- Housing of a 12-position rotary selector; one step is 30°, and each must click.
- Datum: the rear face of a 1.5 mm panel, with depths behind it.
- Panel hole: 9.7 mm round with flats 8.7 mm apart. A 3/8-32 nut, 2.4 mm thick, clamps from the front.
- Circuit board: its face is 10.5 mm deep, and the housing stands on it.
- Shaft: 6.35 mm. It carries a drum of 13.6 × 6 mm, centred 5 mm deep.
- The drum holds a sprung plunger, 4 mm across with a round nose, which presses outward with about 20 N.
- Wanted at the knob: 50 to 150 N·mm.
- One pole, with pins into the circuit board. Signal currents only, but 1000 V proof. 2,000 a year.

The click has to come from the housing's inner wall, because the plunger turns with the drum. I give that wall 12 notches of 120°, the corners of two hexagons turned 30° to each other. Their tips lie 7.8 mm from the axis, and the crests between them still clear the drum by 0.2 mm.

In a notch the nose's centre is 5.49 mm from the axis and climbs a 30° flank: 20 × 5.49 × tan 30° = 63 N·mm before friction. With grease I estimate about 100 N·mm, to be tested.

The body is 18 mm across, which leaves 1.2 mm outside the notch tips, and 10.5 mm deep to fill the space between panel and board. The bush is 9.5 mm with flats at 8.5 mm, so the panel takes the torque. It is 5 mm long, enough for panel and nut. Moulded nylon suits the notches; the body must be split to admit the drum. Neither that joint nor the stop between the last position and the first is drawn.
With a plain floor under the drum the contacts would have no place, and the housing couldn't switch. So the 2.45 mm floor has 13 seats, 0.45 mm deep: one under each notch for a brass strip of 0.4 mm, and a round one in the middle for a common disc as thick. Their pins pass through 0.7 mm holes, 12 on a radius of 7 mm and one on the axis; the board's holes must match. The contacts drop in before the drum, which keeps them in. They lie 0.05 mm below the floor, so the drum doesn't rub on them.

A sprung bridge in the drum has to join the disc to one strip. I ask the shaft's designer for it, in a pocket in the drum's underside: 2 mm wide, 4 mm deep and from 2.6 to 6.3 mm off the axis. To clear the plunger's bore it sits a quarter turn clockwise from the plunger, seen from the knob, so each position uses the contact three places on. The bridge needs two rounded feet, one on the disc and one on the strip: a flat one would rest on the floor between them, 0.05 mm above both. Pressed down with 1 N, the bridge adds only about 1 N·mm at the knob. The seats are 1.4 mm apart, and the bridge at rest is about 1 mm from the next contact. The 1000 V is to be tested with contacts and bridge in.

The model, in FreeCAD:

```python
"""Selector."""

import math

import FreeCAD as App
import Part
from FreeCAD import Vector

PANEL_T = 1.5
SELECTOR_FLATS = 8.7
SETTINGS = 12
STEP = 30
METER_DEPTH = 12


def flatted(d, across, height):
    shape = Part.makeCylinder(d / 2, height)
    return shape.common(Part.makeBox(across, d, height, Vector(-across / 2, -d / 2, 0)))


TICK_ANGLES = [270 - STEP / 2 - k * STEP for k in range(SETTINGS)]  # one for each position
BORE_PLAY = 0.05
SELECTOR_D = 18
SHAFT_D = 6.35
BUSH_D = 9.5
ROTOR_D = 12
ROTOR_Z = -5


def control_body(d, depth):
    # 3/8-32 bush, whose flats key it to the panel
    body = Part.makeCylinder(d / 2, depth, Vector(0, 0, -depth))
    body = body.fuse(flatted(BUSH_D, SELECTOR_FLATS - 0.2, 5))
    body = body.cut(Part.makeCylinder(SHAFT_D / 2 + 0.05, 10, Vector(0, 0, -5)))
    body = body.cut(Part.makeCylinder(ROTOR_D / 2 + 0.2, 2.1, Vector(0, 0, ROTOR_Z - 2.1 / 2)))
    return body.removeSplitter()


NOTCH_R = 7.8
DRUM_H = 6
PIN_R = 7
PIN_HOLE = 0.7
SEAT_START = 5  # from the axis
SEAT_END = 7.4
SEAT_W = 1.2
SEAT_DEPTH = 0.45
COMMON_D = 7.2


def hexagonal_prism(r, angle, z, height):
    corners = [math.radians(angle + 60 * k) for k in range(6)]
    points = [Vector(r * math.cos(a), r * math.sin(a), z) for a in corners]
    face = Part.Face(Part.makePolygon(points + points[:1]))
    return face.extrude(Vector(0, 0, height))


body = control_body(SELECTOR_D, METER_DEPTH - PANEL_T)

# a notch of 120 degrees for each position
half_h = DRUM_H / 2 + BORE_PLAY
first, second = [
    hexagonal_prism(NOTCH_R, angle, ROTOR_Z - half_h, 2 * half_h) for angle in TICK_ANGLES[:2]
]
notches = first.fuse(second).removeSplitter()

body = body.cut(notches)

# seats in the floor, open to the drum's room above, and holes for the contacts' pins
floor_z = ROTOR_Z - half_h
seat_z = floor_z - SEAT_DEPTH
seat_h = half_h + SEAT_DEPTH


def pin_hole(r):
    return Part.makeCylinder(PIN_HOLE / 2, METER_DEPTH + floor_z, Vector(r, 0, -METER_DEPTH))


common_seat = Part.makeCylinder(COMMON_D / 2, seat_h, Vector(0, 0, seat_z))
body = body.cut(common_seat.fuse(pin_hole(0)))
corner = Vector(SEAT_START, -SEAT_W / 2, seat_z)
contact_seat = Part.makeBox(SEAT_END - SEAT_START, SEAT_W, seat_h, corner).fuse(pin_hole(PIN_R))
for angle in TICK_ANGLES:
    seat = contact_seat.copy()
    seat.rotate(Vector(0, 0, 0), Vector(0, 0, 1), angle)
    body = body.cut(seat)

result = body.removeSplitter()
Part.show(result)
```
